When a robot's waist overruns, a lug on its turret strikes this pin, which stands upright in the iron base, 320 mm from the waist's axis. Measured from the flat seat round it, the pin has a blind 45 mm bore 80 mm deep below, the lug sweeps past from 58 mm upward, and other parts of the turret pass over it at 86 mm. It must stand the drive's peak of 12.25 kN m about the waist without bending, and absorb 5.7 kJ once in a crash without breaking off; the hall is dusty and washed down, and 100 are needed a year.

Two loads pull in opposite directions: the pin must stay straight under the motor, yet give in a crash. The drive pushes with 12.25 / 0.32 = 38 kN. Even at the pin's tip, 80 mm up, that is 3.1 kN m, or 342 MPa in a 45 mm round.

For the crash I let it bend by 30°. 5.7 kJ over 0.52 rad is 10.9 kN m, which a fully yielding 45 mm section gives at about 720 MPa. So I use 42CrMo4 tempered to only 28 HRC; a hard pin would snap. A crash test must confirm the bend.

The pin stands 80 mm high, which overlaps the lug by 22 mm and clears the turret by 6 mm. It is turned, hardened and tempered, then ground to 45.06 mm for a press fit over the full depth. Both ends taper by 1 mm, so either can go in first. An 8 mm hole runs right through along its axis, drilled from both ends before hardening, and vents the blind bore. A solid pin would shut the air in: with 1 mm still to go it would be squeezed to over 70 bar, and might keep the pin off the floor. The hole costs under 1% of the bending strength, and its top is closed with sealant once the pin is in. Paint keeps off rust.

The part in CadQuery (millimetres):

```python
"""Stop pin."""

import cadquery as cq

PRESS = 0.04
STOP_D = 45
STOP_DEPTH = 80
STOP_H = 80
STOP_VENT = 8  # lets the air out of the blind bore as the pin is pressed in

STOP_R = (STOP_D + 1.5 * PRESS) / 2
STOP_PIN = [
    (STOP_VENT / 2, -STOP_DEPTH),
    (STOP_R - 1, -STOP_DEPTH),
    (STOP_R, 2 - STOP_DEPTH),
    (STOP_R, STOP_H - 2),
    (STOP_R - 1, STOP_H),
    (STOP_VENT / 2, STOP_H),
]

result = cq.Workplane("XZ").polyline(STOP_PIN).close().revolve(360, (0, 0, 0), (0, 1, 0))
```
